This rod joins piston and eye in the shoulder and elbow cylinders of an underwater arm. It slides in a bronze gland 33 mm long, with a 16 mm guide, a rod seal and a wiper, over a stroke of 121 mm. Piston and eye both have M12x1.25 threads; the piston's has a recess 2.5 mm deep at its mouth for a 10 x 1.5 mm O-ring, and the eye must stay clear of the gland at full retraction. The greater load is the shoulder's: 18.5 kN in push and 13.9 kN in pull, with 361 mm from pin to pin when extended. Sand and salt water reach the outside. We need 24 a year.

A seal running on this surface in sandy sea water needs it hard and smooth. I take 420 stainless, tempered to 30 HRC since harder grades crack in the sea, then ground and hard-chromed.

The gland's guide sets the diameter at 16 mm, and buckling allows it. Even if the whole 361 mm were only rod, the critical load is π² x 200,000 x 3,217 / 361² = 49 kN, against 18.5.

Between its shoulders the rod measures 156 mm: 121 of stroke, 33 of gland and 2 mm so that the eye never strikes the gland.

Both ends are alike, so it can't be fitted the wrong way round. Each has an M12x1.25 thread behind a 10 mm relief, 2.5 mm long. At the piston the relief also holds the O-ring that seals the thread. It is the weakest section: in pull, 13.9 kN on 78.5 mm2 is 177 MPa. In push the shoulder meets the piston only on a ring from the recess's 13.4 mm mouth to 15 mm. On those 36 mm2, 18.5 kN is 518 MPa, too much for phosphor bronze. The thread can't be counted on to share it: it is tightened to pull the piston onto the shoulder, and its other flanks bear only once the bronze has been crushed by the thread's play, which leaves the piston loose. So the joint as drawn fails in push. The piston of the shoulder cylinder must be of age-hardened copper-nickel-tin bronze, CuNi15Sn8, which yields above 700 MPa; the rod can stay as it is. Even if the thread took the whole push, the relief would bear 236 MPa, and this steel yields above 600. The shoulders are tapered so that the seals slip on undamaged.

The model, in CadQuery:

```python
"""Long rod."""

import cadquery as cq

RUN = 0.05  # comes off a shaft that runs or slides in its hole
STROKE = 121
SPIGOT = 12
GLAND_L = 21
ROD_OUT = 2
ROD_D = 16
ROD_THREAD = 12
ROD_THREAD_L = 14.5
ROD_RELIEF = 2.5

# (diameter, z), running up z
ROD_END = [
    (ROD_THREAD - 2, -ROD_THREAD_L),
    (ROD_THREAD, 1 - ROD_THREAD_L),
    (ROD_THREAD, -ROD_RELIEF),
    (ROD_THREAD - 2, -ROD_RELIEF),
    (ROD_THREAD - 2, 0),
    (ROD_D - 1, 0),
    (ROD_D - RUN, 1),
]

rod_length = STROKE + SPIGOT + GLAND_L + ROD_OUT
profile = ROD_END + [(d, rod_length - z) for d, z in ROD_END[::-1]]

result = (
    cq.Workplane("XZ")
    .polyline([(0, profile[0][1]), *[(d / 2, z) for d, z in profile], (0, profile[-1][1])])
    .close()
    .revolve(360, (0, 0, 0), (0, 1, 0))
)
```
